Goods go into the trailer through a doorway in the front of its soft hood. Please design the cloth flap that closes it and carries the windscreen.

Measure from the middle of the doorway's top edge, down the hood's flat front, which leans back 26 degrees. The doorway is 613 mm long and 456 mm wide. Above it a hinge tape, 12 mm wide, is centred 15 mm over the top edge; its upper part belongs to the hood, its lower part to the flap. Down each side runs a 16 mm closing tape, centred 238 mm from the middle and ending 627 mm down.

The windscreen is a film 629 mm long, 456 mm wide at the top and 416 mm at the foot, sewn on from inside and starting 8 mm above the doorway's top edge. The flap is opened by hand through 150 degrees, many times a day, in rain and wind. Yearly need: 20.

The flap has to bend, shed rain and take stitching, so it is one flat piece of the hood's 1 mm fabric, cut with its window opening in a single pass.

The tapes set the outside. At 492 mm wide, its edges match the outer edges of the closing tapes. At 641 mm long, it laps the doorway by 14 mm at top and bottom. The top lap puts 5 mm of cloth on the hinge tape for the seam.

The window opening is 613 mm long and tapers from 440 to 400 mm, which leaves the film an 8 mm seam all round. The film's seam and the closing tapes do not overlap, so no needle has to pass both. Outer corners have a 3 mm radius and the opening's corners 6 mm. The lower edge has no tape of its own, so its hold in wind and driving rain must be tried.

The model, in FreeCAD:

```python
"""Front flap."""

import math
import FreeCAD as App
import Part
from FreeCAD import Vector

CLOTH = 1
HOOD_BEND = 130
HOOD = [(-312, 402), (-340, 527, 80), (-298, 612, 150), (-248, 1052, HOOD_BEND), (120, 1004, HOOD_BEND), (352, 938, HOOD_BEND), (672, 288, 50), (665, 245)]
SCREEN_Z, SCREEN_HALF = (866, 316), (220, 200)  # upper and lower edge
FLAP_HALF = 246
FLAP_LAP = 14


def slope_length(a, b, z):
    """The length of the straight run from a to b that lies between the two heights z."""
    return math.hypot(b[0] - a[0], b[1] - a[1]) * abs((z[1] - z[0]) / (b[1] - a[1]))


def panel(corners, radius):
    """A sheet of cloth from its corners (u, v), all rounded alike."""
    points = [Vector(u, v, 0) for u, v in corners]
    sheet = Part.Face(Part.makePolygon([*points, points[0]])).extrude(Vector(0, 0, CLOTH))
    upright = [e for e in sheet.Edges if abs(e.CenterOfMass.z - CLOTH / 2) < 1e-6]
    return sheet.makeFillet(radius, upright)


SCREEN_L = slope_length(HOOD[5], HOOD[6], SCREEN_Z)
SCREEN_PANE = [(0, -SCREEN_HALF[0]), (SCREEN_L, -SCREEN_HALF[1]), (SCREEN_L, SCREEN_HALF[1]), (0, SCREEN_HALF[0])]
FLAP_X = (-FLAP_LAP, SCREEN_L + FLAP_LAP)

flap = panel([(FLAP_X[0], -FLAP_HALF), (FLAP_X[1], -FLAP_HALF), (FLAP_X[1], FLAP_HALF), (FLAP_X[0], FLAP_HALF)], 3)
flap = flap.cut(panel(SCREEN_PANE, 6))

result = flap
Part.show(result)
```
